This plate carries one eye's drive unit, a spindle with three motors, on the base of a robotic eye module; 400 are needed a year. Measured from the spindle's axis and the plate's front face: the spindle has a 9.97 mm pilot and a 24.4 mm flange that seats 0.6 ahead of that face, with three M2 screws from behind at radius 9.5 (30°, 150°, 270°) and a 2.5 mm dowel at 90°. A 0.5 mm thick encoder disc, 38 across with a 24.4 bore and a flat 11.2 from the axis, lies on the face. Behind sits a 35.5 mm round circuit board on a 0.25 film, held by two M2 screws at radius 7.8 (190°, 350°), which pass through the plate into threads in the spindle's flange; its controller needs about 1.2 mm clear in a 13 x 10.4 area centred 11.9 above the axis. The base's rib stands in front, its top 21.5 below the axis, with three M3 screws 25.6 below it, 10.5 apart; the base's floor is 31 below. A hand may press down with 100 N, 58.6 ahead. The next unit's axis is 45 to the side.

The hand's load has to pass from the spindle's flange down to the foot, through whatever floor is left in front of the circuit board. I mill the plate from 7075-T6, 40 mm across and 4.5 thick, with a 36 mm pocket behind that leaves a 2.4 mm floor. Below the flange the floor sees 100 x 59.8 / (31 x 2.4²/6) = 200 MPa, well under this alloy's yield of about 500.

The controller's relief cuts another 1 mm out of the floor, but above the axis, away from the load's path. The 31 mm wide foot keeps the full 4.5 mm for the M3 threads and ends 0.4 above the base's floor.

A 0.6 mm high hub with a flat centres and clocks the disc. It stands 0.1 above the disc, so the spindle clamps on metal. Scale seat, pilot bore and dowel hole are finished in one clamping, which keeps them true to each other. The M2 countersinks are 5 mm wide, so the heads lie 0.3 under the floor and clear of the board.

The model, in OpenSCAD:

```openscad
// Rear plate.

$fn = 192;

AXIS_HEIGHT = 36;
LEAD_IN = 0.3;
BASE_T = 5;
FOOT_HOLE_HEIGHT = 10.4;
FOOT_HOLE_PITCH = 10.5;
PLATE_D = 40;
PLATE_T = 4.5;
FOOT_W = 31;
FOOT_GAP = 0.4;
FOOT_BLEND_R = 8;
HUB_D = 24.4;
HUB_T = 0.6;
HUB_FLAT = 11.2;
POCKET_D = 36;                      // room for the driver board; the floor carries the drum
FLOOR_T = 2.4;
RELIEF = [13, 10.4];                // for the controller, above the load's way to the foot
RELIEF_R = 2;
RELIEF_Y = 11.9;
RELIEF_DEPTH = 1;
FLANGE_CIRCLE_R = 9.5;
BOARD_CIRCLE_R = 7.8;
SPINDLE_SCREW_ANGLES = [30, 150, 270];
BOARD_SCREW_ANGLES = [190, 350];
DOWEL_ANGLE = 90;
DOWEL_D = 2.5;
M2_CLEAR = 2.2;
FLOOR_SINK_D = 5;                   // the spindle screws' heads lie 0.3 under the floor
SLIP = 0.03;
PILOT_D = 10;
EPS = 0.01;

function polar(r, angle) = [r * cos(angle), r * sin(angle)];

FOOT_HOLES = [for (k = [-1:1]) [k * FOOT_HOLE_PITCH, FOOT_HOLE_HEIGHT - AXIS_HEIGHT]];
SPINDLE_SCREWS = [for (angle = SPINDLE_SCREW_ANGLES) polar(FLANGE_CIRCLE_R, angle)];
BOARD_SCREWS = [for (angle = BOARD_SCREW_ANGLES) polar(BOARD_CIRCLE_R, angle)];
DOWEL_AT = polar(FLANGE_CIRCLE_R, DOWEL_ANGLE);

module plate_outline() {
    foot_h = AXIS_HEIGHT - BASE_T - FOOT_GAP;
    offset(r = -FOOT_BLEND_R) offset(delta = FOOT_BLEND_R) {
        circle(d = PLATE_D);
        translate([-FOOT_W / 2, -foot_h]) square([FOOT_W, foot_h]);
    }
}

module hub_outline() {
    difference() {
        circle(d = HUB_D);
        translate([HUB_FLAT, -HUB_D / 2]) square(HUB_D);
    }
}

module relief_outline() {
    translate([0, RELIEF_Y])
        offset(r = RELIEF_R)
            square(RELIEF - 2 * [RELIEF_R, RELIEF_R], center = true);
}

// centres and clocks the scale
module hub() {
    bevel = LEAD_IN / 2;
    root = FLOOR_T / 4;             // sunk into the plate
    translate([0, 0, -root]) hull() {
        linear_extrude(root + HUB_T - bevel) hub_outline();
        linear_extrude(root + HUB_T) offset(delta = -bevel) hub_outline();
    }
}

// through the plate and the hub
module hole(d) {
    translate([0, 0, -PLATE_T - EPS]) cylinder(d = d, h = PLATE_T + HUB_T + 2 * EPS);
}

// down from z = 0, with a 90 degree countersink
module countersunk_hole(d, sink_d) {
    sink = (sink_d - d) / 2;
    translate([0, 0, -PLATE_T]) cylinder(d = d, h = PLATE_T + EPS);
    translate([0, 0, -sink - EPS])
        cylinder(d1 = d - 2 * EPS, d2 = sink_d + 2 * EPS, h = sink + 2 * EPS);
}

difference() {
    union() {
        translate([0, 0, -PLATE_T]) linear_extrude(PLATE_T) plate_outline();
        hub();
    }
    translate([0, 0, -FLOOR_T - PLATE_T]) cylinder(d = POCKET_D, h = PLATE_T);
    translate([0, 0, -FLOOR_T - EPS]) linear_extrude(RELIEF_DEPTH + EPS) relief_outline();

    translate([0, 0, HUB_T]) countersunk_hole(PILOT_D, PILOT_D + 2 * LEAD_IN);
    translate(DOWEL_AT) hole(DOWEL_D + SLIP);
    for (p = BOARD_SCREWS) translate(p) hole(M2_CLEAR);
    for (p = SPINDLE_SCREWS)
        translate([p.x, p.y, -FLOOR_T]) rotate([180, 0, 0])
            countersunk_hole(M2_CLEAR, FLOOR_SINK_D);
    for (p = FOOT_HOLES) translate(p) hole(3);      // M3
}
```
